We need the floor plate of a 47 kg wheeled lamp tower, 60 a year. Staff wipe it by hand. Datum: tower axis; angles from the handle.

On top:
- Sixteen lamp cups, 70 mm across, at radius 217, at 12.75, 34.25, 55.75 and 77.25° in each quarter. Each has a 50 mm spigot, 2 deep, and M4 threads 31.5 to either side, tangentially.
- A central tube's flange: six M8 threads on 235, from 30°.
- Four leg risers at 0, 90, 180 and 270°: feet 74 wide from radius 247 to 262, a 20 wide rib in to 208, M8 threads at 219 and 245, a 6 mm dowel at (254.5, 25).

Below, flat against the plate: a filter pan with four screw holes on 196 × 120, turned 45°, feeding air to the tube.

Also an M20 cord gland at radius 168, 45°, and an M5 earth screw at 118, −45°.

Worst load: 231 N upward on each of two opposite legs, at radius 432.

Everything meets on one plane, so this is a flat 10 mm plate of 6061-T6, laser-cut, then drilled in a jig and anodised. Its outline is a 258 mm radius, 6 mm beyond the cups, with 74 mm wide ears out to 262 under the risers.

The worst moment is 231 × (432 − 208) = 52 N·m at a rib's inner end. Around the riser's inner screw, holes and countersinks leave about as much strength as 20 mm of plain plate, which gives 52,000/333 = 156 MPa, against a yield of 276.

Ten millimetres also takes the M8 countersinks, 4.5 deep, and blind dowel holes 7 deep. All M8 and M4 screws into the parts above enter from below and lie flush, clear of the pan. The pan's own holes are tapped M4.

Cup holes are 50.5 for the spigots, and a 150 mm opening feeds the tube. Outline and large holes are chamfered 0.5 on both faces for the wiping hand. Those chamfers alone would leave the eight upright corners of the ears square and sharp, and the same hand meets them. They are therefore rounded to a 1 mm radius, which the laser cuts with the outline.

CAD program (CadQuery, mm):

```python
"""Deck."""

import math
import cadquery as cq

LAMP_R = 217
LAMP_PITCH = 21.5  # degrees within a group
OUTRIGGERS = (0, 90, 180, 270)
GROUPS = [a + 45 for a in OUTRIGGERS]
LAMPS = [g + (k - 1.5) * LAMP_PITCH for g in GROUPS for k in range(4)]
CLEAR = {3: 3.4, 4: 4.5, 5: 5.5, 8: 9}
M4_SINK, M8_SINK = 9, 18  # countersinks for ISO 10642
DOWEL_D = 6
DOWEL_DEPTH = 7
EDGE_BREAK = 0.5
DECK_T = 10
DECK_R = 258
DECK_AIR_D = 150  # opening under the core
DECK_CUP_D = 50.5  # takes a cup's spigot and lets air through
ARM_W = 74
RISER_OUT = 262
EAR_CORNER_R = 1  # on the ears' upright edges, which a hand meets
FOOT_BOLTS, FOOT_DOWEL = [(245, 0), (219, 0)], (254.5, 25)
FLANGE_PCD = 235
FLANGE_BOLTS = range(30, 360, 60)
CORD_ANGLE, CORD_R, EARTH_R = 45, 168, 118  # the cord's gland lies at CORD_ANGLE, the earth screw at -CORD_ANGLE
CUP_SCREW_R = 31.5
PAN_ANGLE = 45
PAN_SCREW_GRID = (196, 120)
GLAND_HOLE = 20.4


def polar(r, angle):
    return (r * math.cos(math.radians(angle)), r * math.sin(math.radians(angle)))


def turned(point, angle):
    """A point of the plan, turned about the tower's axis."""
    c, s = math.cos(math.radians(angle)), math.sin(math.radians(angle))
    return (point[0] * c - point[1] * s, point[0] * s + point[1] * c)


def grid(width, height):
    return [(sx * width / 2, sy * height / 2) for sx in (-1, 1) for sy in (-1, 1)]


CUP_SCREWS = [turned((LAMP_R, s * CUP_SCREW_R), a) for a in LAMPS for s in (-1, 1)]
CORE_BOLTS = [polar(FLANGE_PCD / 2, a) for a in FLANGE_BOLTS]
RISER_BOLTS = [turned(p, a) for a in OUTRIGGERS for p in FOOT_BOLTS]
RISER_DOWELS = [turned(FOOT_DOWEL, a) for a in OUTRIGGERS]
PAN_SCREWS = [turned(p, PAN_ANGLE) for p in grid(*PAN_SCREW_GRID)]
CORD_AT = polar(CORD_R, CORD_ANGLE)
DECK_EARTH_AT = polar(EARTH_R, -CORD_ANGLE)

TOP = cq.Workplane("XY", origin=(0, 0, DECK_T))
UNDERSIDE = cq.Workplane(cq.Plane(origin=(0, 0, 0), xDir=(1, 0, 0), normal=(0, 0, -1)))

deck = (
    cq.Workplane("XY")
    .circle(DECK_R)
    .extrude(DECK_T)
    # ears under the risers
    .union(cq.Workplane("XY").rect(2 * RISER_OUT, ARM_W).extrude(DECK_T))
    .union(cq.Workplane("XY").rect(ARM_W, 2 * RISER_OUT).extrude(DECK_T))
    # the ears' corners lie farthest out
    .edges("|Z")
    .filter(lambda e: math.hypot(e.Center().x, e.Center().y) > RISER_OUT)
    .fillet(EAR_CORNER_R)
)

deck = (
    deck.copyWorkplane(TOP)
    .pushPoints([(0, 0)])
    .hole(DECK_AIR_D)
    .pushPoints([CORD_AT])
    .hole(GLAND_HOLE)
    .pushPoints([polar(LAMP_R, a) for a in LAMPS])
    .hole(DECK_CUP_D)
    .faces("<Z or >Z")
    .edges()
    .chamfer(EDGE_BREAK)
)

deck = (
    deck.copyWorkplane(TOP)
    .pushPoints(PAN_SCREWS)
    .hole(4)
    .pushPoints([DECK_EARTH_AT])
    .hole(CLEAR[5])
    .pushPoints(RISER_DOWELS)
    .hole(DOWEL_D, DOWEL_DEPTH)
)

for points, d, sink in ((RISER_BOLTS + CORE_BOLTS, 8, M8_SINK), (CUP_SCREWS, 4, M4_SINK)):
    deck = (
        deck.copyWorkplane(UNDERSIDE)
        .pushPoints([(x, -y) for x, y in points])  # y runs the other way seen from below
        .cskHole(CLEAR[d], sink, 90)
    )

result = deck
```
